A vibrating hopper shakes evenly only if the middle of its base's mass lies far enough to the rear, and this part adds 6 to 7 kg there, centred at least 30 mm behind the base's end face. Measured from the lower edge of that face, which is 106 mm wide and 28 mm high but notched right through over its middle 72 mm, so that a land 17 mm wide is left at each side, two M8 threads 12 mm deep lie 14 mm up and 42.5 mm to each side of the middle; the shaken trough passes 126 mm up, another moving part ends 3 mm inside the face, and both need 2 mm of clearance. The base swings up to 0.15 mm at 100 Hz, the part may stand out 80 mm at most, and one is needed for each of 100 hoppers a year.

Weight in a small space calls for steel, and a solid block is its cheapest form. It is sawn from flat bar, faced, drilled and zinc plated. At 106 mm wide, 68 mm long and 121 mm high at the base, it weighs 6.4 kg, centred 33 mm out. An aluminium block of that size would weigh barely 2.2 kg.

The height leaves 5 mm under the trough. The top is a mitre cut that falls 13 mm toward the outer end.

At 0.15 mm and 100 Hz, the block is shaken with about 60 m/s², or 380 N. Most of it stands above the screws, so it tries to tip outward about its lower edge. That adds roughly 0.9 kN to each M8, well within its preload. The screws clamp 50 mm of steel, and that length keeps them tight under shaking. Their heads are sunk in 15 mm counterbores, 18 mm deep.

The part in build123d (millimetres):

```python
"""Counterweight."""

from build123d import *

DOWN = (Align.CENTER, Align.CENTER, Align.MAX)
CLEAR = {3: 3.4, 4: 4.5, 5: 5.5, 6: 6.6, 8: 9, 10: 11, 12: 13}
COUNTERBORE = {5: 10, 6: 11, 8: 15, 10: 18}
LOWER_W = 106
SUPPORT_T = 28
WEIGHT_L, WEIGHT_H, WEIGHT_SLOPE, WEIGHT_SCREW_Y, WEIGHT_GRIP = 68, 121, 13, 42.5, 50


def at(point, way=(0, 0, 1)):
    """A place whose z points along way."""
    return Location(Plane(origin=point, z_dir=way))


FLIP = Rot(180, 0, 0)


def holes(places, diameter, depth):
    """Holes that run against the z of each place."""
    with Locations(*places):
        Cylinder(diameter / 2, depth, align=DOWN, mode=Mode.SUBTRACT)


def counterbores(seats, size, grip, above):
    """Clearance holes under the screw heads' seats, and room for the heads over them."""
    holes(seats, CLEAR[size], grip)
    holes([seat * FLIP for seat in seats], COUNTERBORE[size], above)


def prism(plane, points, amount, both=False, mode=Mode.ADD, rounds=()):
    """A polygon extruded along the plane's normal; rounds lists (corner, radius)."""
    with BuildSketch(plane, mode=Mode.PRIVATE) as outline:
        Polygon(*[tuple(point)[:2] for point in points], align=None)
        for corner, radius in rounds:
            fillet(outline.vertices().sort_by_distance((*tuple(points[corner])[:2], 0))[0], radius)
    extrude(outline.sketch, amount, dir=plane.z_dir, both=both, mode=mode)


with BuildPart() as weight:
    prism(Plane.XZ, [(0, 0), (WEIGHT_L, 0), (WEIGHT_L, WEIGHT_H - WEIGHT_SLOPE), (0, WEIGHT_H)], LOWER_W / 2, both=True)
    counterbores([at((WEIGHT_GRIP, s * WEIGHT_SCREW_Y, SUPPORT_T / 2), (1, 0, 0)) for s in (-1, 1)], 8, WEIGHT_GRIP, WEIGHT_L)

result = weight.part
```
